- Keeps goods from sliding on the turning lift plate of a driverless vehicle, which can brake at 1.5 m/s². Oil and coolant drip on it.
- The plate is aluminium, 512 × 710 mm, with corners of 198 mm radius. All positions are from its centre, x across, y along.
- It has a 210 mm hole in the middle, and round it eight countersunk screws on a 250 mm circle with 18 mm heads, which service must reach.
- A stand is bolted on top, over steel spacers 20 mm in diameter and 2 mm thick. They sit at eight points on a 360 mm circle, starting at 22.5°, and at (±142, ±142).
- A nameplate pocket of 120 × 78 mm lies at (0, 284) and stays visible.
- One per vehicle, 200 a year.

Braking at 1.5 m/s² asks a friction of 0.15. Dry or dusty rubber gives far more, but with a film of oil or coolant a smooth mat can drop to about 0.1, which holds goods only up to 1 m/s². The mat alone is then not enough: goods must be strapped or stand against stops, unless the mat and their undersides are wiped dry first. NBR stands up to oil and coolant. I cut it from sheet by laser; at 200 a year a cutting die isn't worth keeping.

The mat is 1.5 mm thick, thinner than the spacers. The glue adds about 0.1 mm and the sheet can run 0.2 mm over, so a 2 mm mat could stand 0.3 mm above the spacers. The stand would then press on rubber, which creeps, and its screws would lose tension. At 1.5 mm, glue and tolerance make 1.8 mm at most, and the stand rests on steel. Twelve holes of 21 mm let the 20 mm spacers drop in after the mat has been glued down.

The outline is 506 × 704 mm, 3 mm inside the plate's edge all round, so a mat that is stuck on slightly askew still doesn't hang over and peel. The middle is open to 276 mm. The screw heads reach out to 268 mm, so all eight can be undone with the mat in place. The nameplate's pocket is left open at its full size. The mat has no other holes, as they would only collect oil.

The model, in CadQuery:

```python
"""Mat."""

import cadquery as cq

PLATE_PCD = 250
PLATE_W = 512
PLATE_L = 710
PLATE_R = 198
MAT_T = 1.5  # stays below the 2 mm spacers, with glue and tolerance
LABEL_AT = (0, 284)
LABEL_RECESS = (120, 78)
LABEL_R = 4.5
ADAPTER_PCD = 360
ADAPTER_SQUARE = 284


def pad(width, length, height, radius, at=(0, 0)):
    return (
        cq.Workplane("XY")
        .center(*at)
        .rect(width, length)
        .extrude(height)
        .edges("|Z")
        .fillet(radius)
    )


mat = (
    pad(PLATE_W - 6, PLATE_L - 6, MAT_T, PLATE_R - 3)
    .faces(">Z")
    .workplane(origin=(0, 0, MAT_T))
    .hole(PLATE_PCD + 26)  # leaves the plate's screws free
)

# for the steel spacers under the stand
spacers = (
    cq.Workplane("XY")
    .polarArray(ADAPTER_PCD / 2, 22.5, 360, 8)
    .circle(21 / 2)
    .extrude(MAT_T)
)
corner_spacers = (
    cq.Workplane("XY")
    .rarray(ADAPTER_SQUARE, ADAPTER_SQUARE, 2, 2)
    .circle(21 / 2)
    .extrude(MAT_T)
)
mat = mat.cut(spacers).cut(corner_spacers)

mat = mat.cut(pad(*LABEL_RECESS, MAT_T, LABEL_R, LABEL_AT))

result = mat
```
